We need the outer clamp that holds a rubber hose on its metal end fittings; each tester has two, so 60,000 a year.

The hose is braided nitrile, 12 mm outside and 6 inside. Each fitting has a ribbed tail. Measured from the shoulder where the tail starts, it is 6.8 mm across to 1.5, then 6.0 with 6.8 mm crests at about 3, 6, 9 and 12, and ends at 14.5. The smaller of the two shoulders is 10.5 mm across. The clamp goes on the hose before the tail is pushed in and is closed afterwards, for good.

Gas at 20.7 bar tries to blow the tail out with about 75 N. The user also twists the hose by hand to screw its end into an engine, down a well 22 mm wide, among oil and petrol.

At 60,000 a year a drawn cup is the natural form: 0.4 mm C260 brass, ductile enough to be drawn and then squeezed. It is 13.2 mm across and 16 long, which covers the whole tail. The 12.4 bore slips over the 12 mm hose with 0.4 to spare.

The cup's floor has a 7 mm hole that fits over the tail's 6.8 neck. It lies between the hose's end and the shoulder, and centres the cup for crimping.

Ten dies press a waist of 11.7 mm from 4.7 to 12.3, over three of the crests. That leaves (10.9 - 6.8) / 2 = 2.05 mm for a hose wall of 3. The brass that escapes between the dies forms ten lengthwise ribs.

The ferrule grips only the hose; nothing locks it to the metal. Both the 75 N and the twist therefore rest on the squeeze and have to be tested.

CAD program (FreeCAD, mm):

```python
"""Ferrule. As crimped: ten dies leave a waist, with a rib between each two."""

import math

import FreeCAD as App
import Part
from FreeCAD import Vector

BARB_D = 6.8
FERRULE_D, FERRULE_L, FERRULE_R = 13.2, 16, 1.2
FERRULE_T, FERRULE_HOLE_D = 0.4, BARB_D + 0.2
CRIMP_D, CRIMP_FROM, CRIMP_TO, RIBS, RIB_D = 11.7, 4.7, 12.3, 10, 0.8
FERRULE = [(FERRULE_D, 0), (FERRULE_D, CRIMP_FROM - 1.5), (CRIMP_D, CRIMP_FROM), (CRIMP_D, CRIMP_TO), (FERRULE_D, CRIMP_TO + 1.5), (FERRULE_D, FERRULE_L)]


def turned(outline):
    """The solid of a turned outline, about the z axis."""
    points = [(0, outline[0][1]), *[(d / 2, z) for d, z in outline], (0, outline[-1][1])]
    wire = Part.makePolygon([Vector(x, 0, z) for x, z in points + points[:1]])
    return Part.Face(wire).revolve(Vector(0, 0, 0), Vector(0, 0, 1), 360)


def round_bottom(solid, radius):
    """The turned solid with its bottom edge rounded."""
    edge = min(solid.Edges, key=lambda e: e.CenterOfMass.z)
    return solid.makeFillet(radius, [edge])


inside = [(d - 2 * FERRULE_T, max(z, FERRULE_T)) for d, z in FERRULE]
cavity = round_bottom(turned(inside), FERRULE_R - FERRULE_T)

ribs = []
for i in range(RIBS):
    angle = 2 * math.pi * i / RIBS
    position = Vector(CRIMP_D / 2 * math.cos(angle), CRIMP_D / 2 * math.sin(angle), CRIMP_FROM - 1.2)
    ribs.append(Part.makeCylinder(RIB_D / 2, CRIMP_TO - CRIMP_FROM + 2.4, position))

hole = Part.makeCylinder(FERRULE_HOLE_D / 2, FERRULE_L + 2, Vector(0, 0, -1))

ferrule = (
    round_bottom(turned(FERRULE), FERRULE_R)
    .multiFuse(ribs)
    .removeSplitter()
    .cut(cavity)
    .cut(hole)
    .removeSplitter()
)

result = ferrule
Part.show(result)
```
